- Two of these, one under each end of the engine, seat a petrol engine with its pumps on a vehicle frame.
- Datum: middle of a 50.8 mm square frame tube that runs along x, on its top face.
- Engine: M8 tapped feet at x = ±127, y = +42, flat underside. Its bolts go in from below.
- Frame tube: M10 bolts pass up through it. An oil tank beneath fills x = -198 to +198, so those bolts must stand outside it. The tube is 508 mm long between side members.
- Load: the pack weighs 61 kg and hangs forward; take 0.35 kN on each foot at rest and three times that on bumps.
- Engine vibration, oil and dust.
- Quantity: two a year.

The engine's bolts must come from below, yet the tube lies in line with the engine. So the bearer reaches past the tube's edge, to feet 42 mm from its middle. That leaves 16.6 mm between tube face and bolt centre, enough for an M8 head.

The tube's corners are rounded to 6 mm, so its flat top ends 22.6 mm from the bolt's centre. On a bump each foot puts 1.05 kN on that ledge: 24 N m. Over about 60 mm of 7.94 mm plate this is some 38 MPa, so plain S235 is strong enough and stiff under vibration.

The frame bolts stand at ±225 mm, 27 mm outside the tank, where a spanner reaches them. The plate is 490 mm long and as wide as the tube at its ends. From there it tapers out to y = 60 across the engine's feet.

Holes are 11 and 9 mm. All of it is a flat outline, so it is laser cut and painted.

The model, in build123d:

```python
"""Engine bearer. It lies on a cross tube along y = 0."""

from build123d import *

Z = Vector(0, 0, 1)
SIDES = (-1, 1)
CUT = Mode.SUBTRACT
TUBE = 50.8
HALF = TUBE / 2
PLATE_8 = 7.94
CLEAR = {3: 3.4, 4: 4.5, 5: 5.5, 6: 6.6, 8: 9, 10: 11, 12: 13.5}
MOUNT_X = 127  # the engine's feet, to each side of the middle
ENGINE_BOLT_X, ENGINE_FOOT = 225, 42  # the bearers' bolts pass beside the oil tank, and the engine's beside the cross tubes


def plate(t, outline, holes=(), r=0):
    """A flat plate on z = 0 from its corners, which are rounded to r. holes: (x, y, d)."""
    with BuildPart() as part:
        with BuildSketch() as blank:
            Polygon(*outline, align=None)
            if r:
                fillet(blank.vertices(), r)
            for x, y, d in holes:
                with Locations((x, y)):
                    Circle(d / 2, mode=CUT)
        extrude(amount=t, dir=Z)
    return part.part


end, toe, edge = ENGINE_BOLT_X + 20, MOUNT_X + 25, ENGINE_FOOT + 18
holes = [(s * x, y, CLEAR[d]) for s in SIDES for x, y, d in ((ENGINE_BOLT_X, 0, 10), (MOUNT_X, ENGINE_FOOT, 8))]

result = plate(PLATE_8, [(-end, -HALF), (end, -HALF), (end, HALF), (toe, edge), (-toe, edge), (-end, HALF)], holes, r=6)
```
